A therapist walking behind an exoskeleton's wearer looks down at a tablet on the back unit; this piece closes the unit's top and carries the tablet. The unit leans forward 10 degrees. Measure from the back plate's rear face, level with the side plates' tops, mid-width. The side plates are 184 mm apart outside, 8 mm thick and 78 mm deep, under a 1.5 mm rear cover, with M3 threads 13 mm back and 87.5 out. Two M3 screws come through the back plate at ±25, 16 up; two nuts, 9 mm across and 2 high, stand on it at ±68, 14 up. The 270 g tablet, 176 x 104 mm, lies on a foam cushion, 110 x 96 mm and squeezed from 3 to 2 mm, under a frame of 196 x 112 held by M3 screws at ±93, ±42 from its middle. A plug 12 mm wide at its left edge reaches 3 mm below the cushion's underside, and its lead runs into the unit. Yearly need: 100.

At 100 a year a mould would not pay for a hollow wedge with openings on several sides, so it is printed in PA12 and painted.

The tablet's bed slopes 17 degrees to the unit. With the unit's own lean, the screen lies 27 degrees back from upright and faces a reader who looks down. The bed is 196 x 112 mm, the size of the frame, and 5 mm thick at its rim; over the hollow it is 6.4 mm or more.

Below it the body is hollow, which saves powder and leaves room for the lead. The side walls are 9 mm thick, because the two M3 screws into the side plates pass down through them, with heads sunk 23 mm. Two bosses hold threaded inserts for the back plate's screws, and four holes in the bed hold the frame's.

Slots 13 mm wide, cut through the 3 mm front wall, clear the nuts on the back plate. The plug has a bed 3.2 mm deep, and an opening beside it lets the lead through.

The model, in build123d:

```python
"""Tablet holder. The back unit's cap, which rises as a wedge behind the tablet.

In the leaning unit's own frame: x forward, y up, z to the right. The brief's datum lies at (-165, 278, 0).
"""

from build123d import *

PACK_HALF = 92
SIDE_T = 8
PLATE_REAR = -165
PACK_LOW = -85
PACK_TOP = 278
PACK_LINE = [(PLATE_REAR, PACK_LOW), (-245, PACK_LOW), (-260, 84), (-243, PACK_TOP)]  # inside of the cover
SHEET_T = 1.5
CUSHION = (110, 96, 3)
TABLET, TABLET_AT, TABLET_TILT = (176, 104, 8.5), (-232, 338), 17
BEZEL = (196, 112, 13)
BEZEL_HOLES = [(x, y) for x in (-93, 93) for y in (-42, 42)]
USB_PLUG, USB_LOW, USB_LEAD = (7, 12, 9.5), -3, (-80, 0, -0.6)  # U-turn plug in its left edge: depth, width, top; underside; where its lead leaves
HOLDER_SHELF, HOLDER_SCREW_X, HOLDER_SCREW_Z = 310, -178, 87.5  # the screws stand in the middle of the holder's side walls
HOLDER_INSERTS = [(-25, 294), (25, 294)]
SHOULDER_X = 68
SHOULDER_SCREWS = (292, 386)
CLEARANCE = {2: 2.4, 2.5: 2.9, 3: 3.4, 4: 4.5, 5: 5.5, 6: 6.6, 8: 9}
CAP_HEAD = {2: 3.8, 2.5: 4.5, 3: 5.5, 4: 7, 5: 8.5, 6: 10}
OVER = Rot(0, 180, 0)


def facing(way, *points):
    """Places at the points, with z along way."""
    return [Plane(origin=p, z_dir=way).location for p in points]


def on_top(z, spots):
    return [Pos(x, y, z) for x, y in spots]


def underneath(z, spots):
    return [Pos(x, y, z) * OVER for x, y in spots]


def round_body(profile):
    """A solid of revolution about z from (radius, z) corners."""
    return Solid.revolve(Face(Wire.make_polygon([(r, 0, z) for r, z in profile])), 360, Axis.Z)


def bore(places, *steps):
    """Stepped holes down from the places; a step is (diameter, depth)."""
    tool = round_body([(0, 0), *[(d / 2, -depth) for d, depth in steps], *([(0, -steps[-1][1])] if steps[-1][0] else [])])
    add([tool.moved(place) for place in places], mode=Mode.SUBTRACT)


def drill(places, d, depth):
    bore(places, (d, 0), (d, depth))


def counterbore(places, d, sunk, depth):
    bore(places, (CAP_HEAD[d] + 1, 0), (CAP_HEAD[d] + 1, sunk), (CLEARANCE[d], sunk), (CLEARANCE[d], depth))


def span(x0, x1, y0, y1, r=0, mode=Mode.ADD, at=Location()):
    """A rectangle by its sides, in the open sketch."""
    with Locations(at * Pos((x0 + x1) / 2, (y0 + y1) / 2)):
        RectangleRounded(x1 - x0, y1 - y0, r, mode=mode) if r else Rectangle(x1 - x0, y1 - y0, mode=mode)


def outline(*corners, mode=Mode.ADD):
    turning = sum(a[0] * b[1] - a[1] * b[0] for a, b in zip(corners, corners[1:] + corners[:1]))
    Polygon(*(corners if turning > 0 else corners[::-1]), align=None, mode=mode)


def corners(sketch, inside=None):
    """The sharp corners of a sketch: all, or only the inside or outside ones."""
    found = []
    for face in sketch.faces():
        for vertex in face.vertices():
            at = Vector(vertex)
            ways = [edge % end * (1 - 2 * end) for edge in face.edges() for end in (0, 1) if (edge @ end - at).length < 1e-4]
            between = ways[0] + ways[-1]
            if between.length > 0.05 and inside != face.is_inside(at + between.normalized() * 0.05):
                found.append(vertex)
    return found


TO_REAR = Rot(0, -90, 0)  # from the back unit's frame to one seen from behind
ON_PLATE = Pos(PLATE_REAR, 0, 0) * TO_REAR
ON_HOLDER = Pos(*TABLET_AT) * Rot(0, 0, -TABLET_TILT) * TO_REAR


def usb_room():
    span(-TABLET[0] / 2 - USB_PLUG[0] - 0.4, USB_LEAD[0] + 4, -USB_PLUG[1] / 2 - 0.4, USB_PLUG[1] / 2 + 0.4)


low, high = (tuple((ON_HOLDER * Pos(0, y, -4)).position)[:2] for y in (-52, 46))
screws = [(HOLDER_SCREW_X, HOLDER_SHELF, way * HOLDER_SCREW_Z) for way in (-1, 1)]
with BuildPart() as holder:
    with BuildSketch() as side:
        outline((PLATE_REAR, PACK_TOP), (PACK_LINE[3][0] - SHEET_T, PACK_TOP), low, high, (-203, high[1]), (-190, HOLDER_SHELF), (PLATE_REAR, HOLDER_SHELF))
        fillet([v for v in corners(side) if -205 < v.X < -185], 6)
    extrude(amount=PACK_HALF, both=True)
    with BuildSketch():
        outline((PLATE_REAR - 3, PACK_TOP), (-240, PACK_TOP), (-240, 290), (-213, 377), (-206, 377), (-193, HOLDER_SHELF - 3), (PLATE_REAR - 3, HOLDER_SHELF - 3))
    extrude(amount=PACK_HALF - SIDE_T - 1, both=True, mode=Mode.SUBTRACT)
    with BuildSketch(Plane(ON_HOLDER)):
        RectangleRounded(*BEZEL[:2], 8)
    extrude(amount=-5)
    with BuildSketch(Plane(ON_PLATE)):
        with Locations(*HOLDER_INSERTS):
            Circle(5)
    extrude(amount=9)
    with BuildSketch(Plane(ON_PLATE)):  # room for the nuts on the back plate
        with Locations((-SHOULDER_X, PACK_TOP), (SHOULDER_X, PACK_TOP)):
            SlotCenterToCenter(2 * (SHOULDER_SCREWS[0] - PACK_TOP), 13, rotation=90)
    extrude(amount=4, mode=Mode.SUBTRACT)
    with BuildSketch(Plane(ON_HOLDER)):  # bed of the tablet's plug
        usb_room()
    extrude(amount=USB_LOW - 0.2, mode=Mode.SUBTRACT)
    with BuildSketch(Plane(ON_HOLDER)):  # and the way in for its lead
        span(USB_LEAD[0], -CUSHION[0] / 2 - 1, -8, 8, 3)
    extrude(amount=-14, mode=Mode.SUBTRACT)
    drill([ON_PLATE * p for p in underneath(0, HOLDER_INSERTS)], 4, 7)
    drill([ON_HOLDER * p for p in on_top(0, BEZEL_HOLES)], 4, 7)
    counterbore(facing((0, 1, 0), *screws), 3, HOLDER_SHELF - PACK_TOP - 9, HOLDER_SHELF - PACK_TOP)

result = holder.part
```
